Design the gear on the servo motor that rolls a robot's forearm. It drives a spur gear of 58 teeth, module 1.5, 20° pressure angle, at a centre distance of 66 mm.

Take the shoulder of the motor's shaft as zero. The shaft is 14 mm thick and 26 long from there, with a 5 mm key from 8 to 24 and an M4 thread in its end. The other gear's teeth lie between 13.5 and 30.5. Motor and gear go in together through a 50 mm bore, which ends at 30; only the other gear's chamber runs on past that.

The motor gives 1.27 N m, 4.4 at peak, reverses constantly and runs at up to 6,000 rpm. The gears run in grease, and play in the teeth shows at the tool. Our shop hobs and hardens; flank grinding is sent out. 300 a year.

The centre distance and the mate leave 2 × 66 / 1.5 - 58 = 30 teeth. Their tips measure 48 mm, so the gear passes the 50 mm bore with 1 mm all round.

The peak force on a tooth is 4.4 / 0.0225 = 196 N, which is light. Constant reversing at speed makes wear the concern, so I use 16MnCr5: turned, hobbed, case-hardened and sent out for grinding. Each tooth is 0.04 mm thinner than nominal, for running play.

The teeth are 15 mm wide, from 14 to 29, fully inside the mate's. A 30 mm hub fills the space down to the shoulder. The bore is 26.5 mm deep, 0.5 longer than the shaft, so an end washer clamps the gear to the shoulder and not itself to the shaft. The washer lies in a 22 mm recess, 2.5 deep, and nothing stands out toward the end of the 50 mm bore, 1 mm away.

CAD program (build123d, mm):

```python
"""J4 pinion."""

import functools
import math
from typing import NamedTuple
from build123d import *

class Servo(NamedTuple):
    frame: float
    length: float
    flange: float
    notch: float
    pilot: float
    spigot: float
    pcd: float
    screw: float
    shaft: float
    shaft_l: float
    cap: float
    cap_l: float
    key: tuple  # width, length, middle from the flange
    seal: tuple  # the oil seal in its pilot: bore, outside, width
    shoulder: float  # where the seal's track steps down to the shaft, from the flange
    end: float  # thread in the shaft's end
    socket: float  # thread that its plug screws onto


class Gear(NamedTuple):
    module: float
    teeth: int
    width: float
    backlash: float = 0.04


def frame(u0, u1, v0, v1, r=0):
    """The corners of a rectangle, rounded by r."""
    return [(u0, v0, r), (u1, v0, r), (u1, v1, r), (u0, v1, r)]


END_WASHER = {4: (20, 2.5), 6: (28, 4)}  # on a shaft's end, by its screw: outside, thickness
END_GAP = 0.5  # a hub stands this far past its shaft, so that the end washer clamps it to the shoulder
KEYWAY = {4: (2.5, 1.8), 5: (3, 2.3), 6: (3.5, 2.8)}  # DIN 6885: depth in the shaft and in the hub
SERVO_2KW = Servo(130, 115, 12, 24, 110, 6, 145, 8, 22, 40, 76, 47, (6, 25, 24), (25, 40, 7), 7, 6, 24)  # J1 and J3
SERVO_400W = Servo(60, 100, 7, 11, 50, 3, 70, 4, 14, 30, 54, 25, (5, 16, 20), (17, 28, 5), 4, 4, 16)  # J4, J5 and J6
J1_PINION = Gear(2, 23, 20)
J4_PINION = Gear(1.5, 30, 15)
AXES = {"x": Vector(1, 0, 0), "y": Vector(0, 1, 0), "z": Vector(0, 0, 1)}
CUT = Mode.SUBTRACT


def point(axis, level, u, v):
    """The point at level along an axis; u and v are the other two coordinates, in the order x, y, z."""
    return Vector({"x": (level, u, v), "y": (u, level, v), "z": (u, v, level)}[axis[-1]])


def outline(corners, place):
    """A closed wire through corners (u, v) or (u, v, radius); place puts a corner into space."""
    spots, runs = [place(*c[:2]) for c in corners], []
    for k, (here, corner) in enumerate(zip(spots, corners)):
        back, on = (spots[k - 1] - here).normalized(), (spots[(k + 1) % len(spots)] - here).normalized()
        r, half = corner[2] if len(corner) > 2 else 0, math.radians(back.get_angle(on)) / 2
        leg = r / math.tan(half)
        runs.append([here + back * leg, here + (back + on).normalized() * (r / math.sin(half) - r), here + on * leg] if r else [here])
    edges = []
    for run, after in zip(runs, runs[1:] + runs[:1]):
        if len(run) == 3:
            edges.append(Edge.make_three_point_arc(*run))
        if (after[0] - run[-1]).length > 1e-5:
            edges.append(Edge.make_line(run[-1], after[0]))
    return Wire(edges)


def section(corners, axis, level):
    return Face(outline(corners, functools.partial(point, axis, level)))


def pad(corners, axis, start, end, draft=0, edge=0, mode=Mode.ADD):
    """Extrudes an outline along an axis from start to end, with draft, and rounds the edge at its end."""
    way = AXES[axis] * math.copysign(1, end - start)
    sketch = section(corners, axis, start)
    if sketch.normal_at().dot(way) < 0:
        sketch = section(corners[::-1], axis, start)
    solid = extrude(sketch, abs(end - start), taper=draft, mode=Mode.PRIVATE).solid()
    if edge:
        solid = solid.fillet(edge, solid.faces().sort_by(Axis((0, 0, 0), way))[-1].edges())
    add(solid, mode=mode)


def spun(profile, axis="z", centre=(0, 0)):
    """The solid that a profile of (radius, level) or (radius, level, corner radius) gives about an axis."""
    sketch = Face(outline(profile, lambda r, level: point(axis, level, centre[0] + r, centre[1])))
    return Solid.revolve(sketch, 360, Axis(point(axis, 0, *centre), AXES[axis[-1]]))


def turn(profile, axis="z", centre=(0, 0), mode=Mode.ADD):
    add(spun(profile, axis, centre), mode=mode)


def flank(gear):
    """Half a tooth, from root to tip: (radius, angle from the tooth's middle)."""
    pitch, pressure = gear.module * gear.teeth / 2, math.radians(20)
    base, root, tip = pitch * math.cos(pressure), pitch - 1.25 * gear.module, pitch + gear.module
    half = (math.pi * gear.module / 2 - gear.backlash) / (2 * pitch) + math.tan(pressure) - pressure
    roll = lambda r: math.acos(min(base / r, 1))
    return [(r, half - math.tan(roll(r)) + roll(r)) for r in (root + (tip - root) * k / 4 for k in range(5))]


def toothed(count, half, place, start=0):
    """A wheel's outline from half a tooth; place puts (radius, angle) into space."""
    edges, step = [], 2 * math.pi / count
    for k in range(count):
        middle = (k + start) * step
        up, down = [place(r, middle - a) for r, a in half], [place(r, middle + a) for r, a in half[::-1]]
        edges += [Edge.make_spline(up), Edge.make_line(up[-1], down[0]), Edge.make_spline(down), Edge.make_line(down[-1], place(half[0][0], middle + step - half[0][1]))]
    return Wire(edges)


def teeth(gear, z):
    """Extrudes involute spur teeth up from z."""
    extrude(Face(toothed(gear.teeth, flank(gear), lambda r, a: Vector(r * math.cos(a), r * math.sin(a), z))), gear.width, dir=(0, 0, 1))


def keyway(bore, width, start, end):
    pad(frame(0, bore / 2 + KEYWAY[width][1], -width / 2, width / 2), "z", start, end, mode=CUT)


PINIONS = {"J1": (J1_PINION, SERVO_2KW, 36, 18), "J4": (J4_PINION, SERVO_400W, 30, 14)}  # teeth, motor, hub, hub length


def hub_length(motor):
    """From the shoulder of a motor's shaft to the end washer."""
    return motor.shaft_l + END_GAP - motor.shoulder


def pinion_inside(name):
    """The bore, and the recess that the end washer lies in."""
    gear, motor, _, length = PINIONS[name]
    r, recess, floor = motor.shaft / 2, END_WASHER[motor.end][0] / 2 + 1, hub_length(motor)
    return [(r + 0.3, 0), (r, 0.3), (r, floor), (recess, floor), (recess, length + gear.width)]


name = "J4"

gear, motor, hub, length = PINIONS[name]
top = length + gear.width
with BuildPart() as wheel:
    turn([(0, 0), (hub / 2 - 0.5, 0), (hub / 2, 0.5), (hub / 2, length), (0, length)])
    teeth(gear, length)
    turn([(0, 0), *pinion_inside(name), (0, top)], mode=CUT)
    keyway(motor.shaft, motor.key[0], 0, top)

result = wheel.part
```
